The operator of a 3D printer reads a display and turns a menu knob on the front of a small control box, which this part closes. From the middle of the box's open front, x points right and y up. The box is 138 x 132 mm outside, and its corner posts have pilot holes for 2.9 mm tapping screws at (±63, ±60). The display's view is 74 x 40 mm, centred on (-18, -10). Its circuit board is 1.6 mm thick with holes on 88 x 65 mm around the same centre, and the screen stands 8.2 mm above that board. A 6 mm knob shaft comes through at (17, -52.5). Indoor use, light finger pressure; five a year.

The lid carries the display itself, so the window and the screen stay aligned when the box is opened. Four 7 mm bosses on the back are 8.4 mm long, and leave 0.2 mm between screen and lid. Their 2.3 mm pilot holes run 1 mm into the lid, and 2.9 x 9.5 tapping screws hold the board without showing in front.

The plate is 3 mm thick and matches the box's 138 x 132 mm outline. Corner holes of 3.4 mm pass the lid's screws, and an 8 mm hole leaves 1 mm round the knob's shaft. A 1 mm chamfer runs round the outer edge and the window.

PETG is tough enough for finger pressure. The lid prints on its face, which gives an even front, and the bosses rise without support.

The part in CadQuery (millimetres):

```python
"""Control lid."""

import cadquery as cq

CLEAR = {3: 3.4, 4: 4.5, 5: 5.5}
PILOT = {2.2: 1.7, 2.9: 2.3, 3.5: 2.8}  # for tapping screws in plastic
BOARD_T = 1.6
PANEL = (138, 132, 30)
LID_T = 3
LID_HOLES = [(i * 63, j * 60) for i in (-1, 1) for j in (-1, 1)]
SCREEN_AT, SCREEN, DISPLAY_Z = (-18, -10), (74, 40), 20
DISPLAY_HOLES = [(SCREEN_AT[0] + i * 44, SCREEN_AT[1] + j * 32.5) for i in (-1, 1) for j in (-1, 1)]
DIAL_AT = (17, -52.5)

wide, high, deep = PANEL
drop = deep - DISPLAY_Z - BOARD_T

screen = cq.Workplane("XY").center(*SCREEN_AT).rect(*SCREEN).extrude(LID_T)
bosses = cq.Workplane("XY").pushPoints(DISPLAY_HOLES).circle(7 / 2).extrude(-drop)
pilots = (
    cq.Workplane("XY")
    .workplane(offset=-drop)
    .pushPoints(DISPLAY_HOLES)
    .circle(PILOT[2.9] / 2)
    .extrude(drop + 1)
)

lid = (
    cq.Workplane("XY")
    .rect(wide, high)
    .extrude(LID_T)
    .edges("|Z")
    .fillet(3)
    .cut(screen)
    .faces(">Z")
    .edges()
    .chamfer(1)
    .union(bosses)
    .cut(pilots)
)
lid = (
    lid.faces(">Z")
    .workplane(origin=(0, 0, 0))
    .pushPoints(LID_HOLES)
    .hole(CLEAR[3])
    .pushPoints([DIAL_AT])
    .hole(8)
)

result = lid
```
